A track tensioner's lever has two cheeks that swing on a fixed steel pin, inside a suspension arm that swings on the same pin. Each lever cheek needs a bearing that also keeps the lever central in the arm.

Distances are along the pin from the lever's middle, alike on both sides:

- Lever cheek: from 12.2 to 17.2 mm, with a 24 mm reamed hole.
- Arm cheek: inner face at 27 mm. It moves against the lever, so about 0.5 mm must stay free.
- Pin: 19.9 mm across.
- Load: up to 1.1 kN on each bearing when the robot reverses at peak pull.
- Motion: slow swings of up to 17 degrees.
- No regular greasing, and grit and water about.

240 are needed a year.

The cheek is only 5 mm thick, but there are nearly 10 mm of empty room between it and the arm. A long flange uses that room twice: it spaces the lever, and it lengthens the bearing.

The bush has a 24.06 mm body that is pressed 5 mm deep into the cheek, and a 30 mm flange, 9.3 mm long. The flange ends at 26.5 mm and leaves 0.5 mm to the arm. With the 20 mm bore running through both, less a 0.5 mm chamfer at its inner end, the bearing is 13.8 mm long. Pressing closes the bore by about 0.05 mm inside the cheek, which leaves the pin 0.05 mm of play there. So at first only the 4.5 mm in the cheek bear, and 1.1 kN puts 1,100 / (20 x 4.5) = 12 MPa on them, about half of what phosphor bronze takes in slow, greased swings. With little grease they wear faster, but after 0.05 / 2 = 0.025 mm of wear the flange takes its share, and the average falls toward 1,100 / (20 x 13.8) = 4 MPa, which is low for slow swings with little grease.

Phosphor bronze runs well on steel and doesn't rust. The bush is turned from bar, and a 0.5 mm chamfer leads it into its hole. A thin bush with loose washers would need more pieces and would bear on 5 mm only, however well it wears in.

CAD program (CadQuery, mm):

```python
"""Lever bush. z = 0 is the lever cheek's outer face, 17.2 mm from the lever's middle, and +Z points to the arm."""

import cadquery as cq

EDGE = 0.5  # lead-in chamfers
PLATE, PLATE_IN, END_PLAY = 5, 34, 0.5
PIN_D = 20
BUSH_D = 24
BUSH_FLANGE_D = 30
BUSH_FLANGE = 1.5
BUSH_PRESS = 0.06
EYE_WIDE = 24
EYE_PLAY = 0.2
EYE_SHOULDER = EYE_WIDE / 2 + EYE_PLAY
ARM_IN = PLATE_IN - END_PLAY - BUSH_FLANGE - PLATE
LEVER_IN = EYE_SHOULDER
LEVER_FLANGE = ARM_IN - END_PLAY - LEVER_IN - PLATE
flange = LEVER_FLANGE

result = (
    cq.Workplane("XY")
    .circle((BUSH_D + BUSH_PRESS) / 2)
    .extrude(-PLATE)
    .union(cq.Workplane("XY").circle(BUSH_FLANGE_D / 2).extrude(flange))
    .faces(">Z")
    .workplane(origin=(0, 0, 0))
    .hole(PIN_D)
    .faces("<Z")
    .edges()
    .chamfer(EDGE)
)
```
